Through the middle of an indexing table's greased drive run a sensor cable and an earth wire, and a fixed tube has to keep them from the gears and the grease from them. Height counts from a floor in the cast housing, which has a 63 mm hole 12 mm deep below it; above, a gear with a 72 mm bore and then a reducer's 80 mm hollow shaft turn round the tube at up to 590 rpm, and a 65 mm lip seal in that shaft runs on the tube from 203 to 211 mm. The wires twist by half a turn with the table, and 20 tubes are made a year.

The tube stands still and the seal turns on it, at π × 0.065 × 590/60 = 2 m/s, so the top needs a hard, smooth land. I take drawn tube of 42CrMo4 and harden and grind only the last 20 mm, to 65 mm. The seal's lip runs well inside that length. The seal comes down over the top with the reducer, and its free lip is a millimetre or more under 65 mm. A plain 0.5 mm chamfer would narrow the end only to 64 mm, so the lip could fold or tear and let grease through to the wires. The last 3.5 mm therefore taper from 65 to 61 mm, polished and without a burr. The taper starts 6.5 mm above the seal's lower face, and the lip, near that face, still runs on the full 65 mm.

Below the land the outside stays at 66 mm, which leaves 3 mm to the gear's bore. The foot is turned to 62.94 mm over 11 mm, and its shoulder rests on the housing's floor. The 0.06 mm gap takes retaining compound, which fixes the tube and also seals the grease in, without a screw or a ring.

The tube stands 213 mm above the floor, just past the seal. A 57 mm bore gives the wires room to twist freely and leaves a wall of 4 mm at the land.

The part in FreeCAD (millimetres):

```python
"""Table cable tube."""

import FreeCAD as App
import Part
from FreeCAD import Vector

TABLE_TUBE = (65, 57, 63, 11, 213)  # d, bore, seat_d, seat_l, length
SEAL_LAND = 20
BOND_GAP = 0.06
LEAD_IN = 0.5
SEAL_TAPER = (2, 3.5)  # in and down from the top, slimmer there than the seal's free lip; polished, without a burr


def turned(outside, inside):
    points = [Vector(r, 0, z) for r, z in [*outside, *inside[::-1]]]
    face = Part.Face(Part.makePolygon([*points, points[0]]))
    return face.revolve(Vector(0, 0, 0), Vector(0, 0, 1), 360)


def tube_profile(tube):
    """z = 0 is the shoulder that the tube is bonded against; the lip seal runs on the hardened land at its far end."""
    d, bore, seat_d, seat_l, length = tube
    slim, deep = SEAL_TAPER
    seat_r = (seat_d - BOND_GAP) / 2
    body_r = (d + 1) / 2
    outside = [
        (seat_r - LEAD_IN, -seat_l),
        (seat_r, -seat_l + LEAD_IN),
        (seat_r, 0),
        (body_r, 0),
        (body_r, length - SEAL_LAND),
        (d / 2, length - SEAL_LAND),
        (d / 2, length - deep),  # in place of the upper chamfer
        (d / 2 - slim, length),
    ]
    inside = [
        (bore / 2 + LEAD_IN, -seat_l),
        (bore / 2, -seat_l + LEAD_IN),
        (bore / 2, length - LEAD_IN),
        (bore / 2 + LEAD_IN, length),
    ]
    return outside, inside


tube = TABLE_TUBE

result = turned(*tube_profile(tube))
Part.show(result)
```
